This piece joins a tubular boom to the two halves of its tilting housing. Measured from the housing's flat end face and the boom's axis, each half has two M8 threads 41 mm to its side, 22 mm above and below the axis, and two 8 mm dowels 41 mm to the side and 37 mm above and below, standing out 10 mm; the aluminium tube, 128 mm outside and bored to 123 mm for 17 mm, begins 34 mm out and is held by six M5 screws 8 mm past its end, at top and bottom and 25° to either side of each. The joint bends with up to 340 N m, a brake pushes the halves apart with 6500 N at 66 to 129 mm behind the flat face, an M8 screw through both halves ties them together 83 mm behind it, a bundle of hoses and cables with a seal for a 56 mm hole passes through the middle, and 100 are needed a year.

The collar is a cup: a thick floor on the housing and a spigot in the tube. It is turned from 6061 bar, so floor and spigot run true to each other and the boom points straight.

The floor is 16 mm thick, with a 56 mm hole for the bundle and four 9 mm holes for the M8 screws. Even if only the 44 mm between the rows worked, each screw would see 340 / 0.044 / 2 = 3.9 kN, well within its preload. The dowels enter 11 mm deep holes of 8.05 mm and, with the tie screw, keep the halves from spreading. If two of them took all 6500 N, the aluminium would see about 40 MPa. The collar can't do without the tie screw: the brake's lever of up to 6500 x 0.129 = 840 N m would pry the halves off it.

The cup's bore of 108 mm just lets the M8 heads in. That leaves the 122.94 mm spigot a 7.5 mm wall, enough for the six M5 threads. The shoulder, 135 mm across, covers the tube's end.

The model, in build123d:

```python
"""Boom collar. z runs along the boom's axis and y upward; the housing's flat end face lies at z = 74 (BOWL_FLAT)."""

from build123d import *

ARM_PIN_D = 8
BOWL_FLAT = 74
COLLAR_PIN_L = 20
BOOM_D = 128
BOOM_X0 = 108
BOOM_X1 = 971
BOOM_RING_D = 135
SPIGOT_L = 16
BOOM_SEAT_D = 123  # the tube is bored at both ends for the spigots
UP = (0, 0, 1)
FORE = (1, 0, 0)
FAR = (0, 1, 0)
CLEAR = {3: 3.4, 4: 4.5, 5: 5.5, 6: 6.6, 8: 9, 10: 11, 12: 13.5}
UNDER = (Align.CENTER, Align.CENTER, Align.MAX)
CUT = Mode.SUBTRACT


def spot(x=0, y=0, z=0, way=UP, along=None):
    """A place whose z axis is `way`: out of the face, toward a screw's head."""
    return Location(Plane((x, y, z), x_dir=along or (FAR if abs(way[0]) > 0.9 else FORE if abs(way[0]) < 1e-9 else Vector(FAR).cross(Vector(way))), z_dir=way))


def grid(xs, ys, zs, way=UP):
    return [spot(x, y, z, way) for x in xs for y in ys for z in zs]


def radial(radius, turns, z):
    return [Rot(0, 0, a) * spot(radius, 0, z, FORE) for a in turns]


def both(size):
    return (-size, size)


def on(frames, places):
    return [frame * place for frame in (frames if isinstance(frames, list) else [frames]) for place in places]


def within(frame, places):
    return on(frame.inverse(), places)


def lifted(places, by):
    return [place * Pos(0, 0, by) for place in places]


def reverse(places):
    return [place * Rot(180, 0, 0) for place in places]


def drill(places, d, depth, above=0):
    with Locations(*lifted(places, above)):
        Cylinder(d / 2, depth + above, align=UNDER, mode=CUT)


def outline(points, plane=Plane.XY, radius=0):
    with BuildSketch(plane) as sketch:
        with BuildLine():
            Polyline(*points, close=True)
        make_face()
        if radius:
            fillet(sketch.vertices(), radius)
    return sketch.sketch


def turned(*points, mode=Mode.ADD):
    """Revolves a half section of (radius, z) points."""
    revolve(outline(points, Plane.XZ), Axis.Z, mode=mode)


COLLAR_SCREWS = grid([BOWL_FLAT], both(41), both(22), FORE)
COLLAR_PINS = grid([BOWL_FLAT], both(41), both(37), FORE)
BOOM_AXIS = spot(0, 0, 0, FORE)
BOOM_R = BOOM_D / 2
TUBE_SCREWS = {x: radial(BOOM_R, (65, 90, 115, 245, 270, 295), x) for x in (BOOM_X0 + SPIGOT_L / 2, BOOM_X1 - SPIGOT_L / 2)}

r, spigot, top = BOOM_RING_D / 2, BOOM_SEAT_D / 2 - 0.03, BOOM_X0 + SPIGOT_L
with BuildPart() as collar:
    turned((28, BOWL_FLAT), (r - 4, BOWL_FLAT), (r, BOWL_FLAT + 4), (r, BOOM_X0 - 1), (r - 1, BOOM_X0), (spigot, BOOM_X0), (spigot, top - 1), (spigot - 1, top),
           (54, top), (54, BOWL_FLAT + 16), (28, BOWL_FLAT + 16))
    drill(within(BOOM_AXIS, lifted(COLLAR_SCREWS, 16)), CLEAR[8], 16)
    drill(within(BOOM_AXIS, reverse(COLLAR_PINS)), ARM_PIN_D + 0.05, COLLAR_PIN_L / 2 + 1)
    drill(TUBE_SCREWS[BOOM_X0 + SPIGOT_L / 2], 5, 12)

result = collar.part
```
